One disc under a lifting arm's elbow does two jobs. It turns with the forearm, a brake lining presses on its top, and its rim works the end stops.
- It lies on a 120 mm flange, centred by a 63.6 mm boss 10 mm high, with nothing standing above its top.
- Six M10 screws on a 94 mm circle at 50, 90, 130, 230, 270 and 310°; two 12 mm pins on the same circle at 25 and 205°.
- Lining: 4 kN, out to 147 mm from the axis.
- Stop: one sprung collar, 20 mm thick along the direction of travel, reaches in to 149.4 mm from the axis, and at its chamfered end faces to 151 mm. With the forearm straight it stands at 90°. The disc must meet it after 130° of swing either way.
- Blow at the stop: 11 kN at about 162 mm radius.
- 120 a year.

Brake track and stop can share one flat, laser-cut S355 plate, as thick as the boss is high: 10 mm.

The track is round, 294 mm across. On the side away from the collar a lobe rises to 174 mm radius, and its two ends are the stops. The collar's half thickness takes 3.8° at 151 mm, so the lobe spans 180 − 130 − 3.8 = 46.2° each side of its middle. The rest of the rim passes inside the collar with 2.4 mm to spare.

A blow gives 11 kN × 0.162 m = 1.8 kNm. The two pins take it at 47 mm radius, 19 kN each. They also take the 11 kN itself, 5.5 kN each, as the boss has 0.4 mm of play. At one end of the swing the two nearly line up on one pin and make 24 kN, which presses on its hole with 24 kN / (12 × 10 mm) = 200 MPa. S355 yields at 355 MPa, so the hole holds. The screws only clamp, and their heads are countersunk to keep the top clear.

The surface is phosphated, as paint would come off under the lining.

CAD program (CadQuery, mm):

```python
"""Elbow disc."""

from math import atan2, cos, degrees, radians, sin, sqrt
import cadquery as cq

CLEAR = {10: 11}  # ISO 273, medium
SINK = {10: 22.4}  # ISO 10642 heads


def circle_of(count, pitch_d, first=0):
    return [(pitch_d / 2 * cos(radians(first + 360 * k / count)), pitch_d / 2 * sin(radians(first + 360 * k / count))) for k in range(count)]


DISC_T = 10
ELBOW_DISC_D, ELBOW_TRACK_R, ELBOW_DISC_TOP, ELBOW_PCD = 348, 147, -62, 94
ELBOW_SWING = 130  # each way from straight: the handlebar stays clear of the mast
ELBOW_DISC_BORE = 64
ROOT_SCREWS = [spot for first in (50, 90, 130) for spot in circle_of(2, ELBOW_PCD, first)]  # three on each side of the forearm
DISC_PIN_D = 12
DISC_PIN_TURN = 25
STOP_Y, STOP_Z, STOP_FACE_D, STOP_FACE_T = 181, -30, 90, 20
STOP_CHAMFER = 1
STOP_REACH = STOP_Y - sqrt((STOP_FACE_D / 2 - STOP_CHAMFER) ** 2 - (STOP_Z - ELBOW_DISC_TOP) ** 2)
ELBOW_LOBE = 180 - ELBOW_SWING - degrees(atan2(STOP_FACE_T / 2, STOP_REACH))  # half the angle of the disc's wide part


def make_elbow_disc():
    r = ELBOW_DISC_D / 2
    x, y = r * sin(radians(ELBOW_LOBE)), -r * cos(radians(ELBOW_LOBE))
    lobe = (
        cq.Workplane("XY")
        .lineTo(-x, y)
        .threePointArc((0, -r), (x, y))
        .close()
        .extrude(DISC_T)
    )
    return (
        cq.Workplane("XY")
        .circle(ELBOW_TRACK_R)
        .extrude(DISC_T)
        .union(lobe)
        .edges("|Z")
        .filter(lambda e: e.Center().y < -ELBOW_TRACK_R / 2)
        .fillet(2)
        .faces(">Z")
        .workplane(origin=(0, 0, DISC_T))
        .hole(ELBOW_DISC_BORE)
        .pushPoints(ROOT_SCREWS)
        .cskHole(CLEAR[10], SINK[10], 90)
        .pushPoints(circle_of(2, ELBOW_PCD, DISC_PIN_TURN))
        .hole(DISC_PIN_D)
    )


result = make_elbow_disc()
```
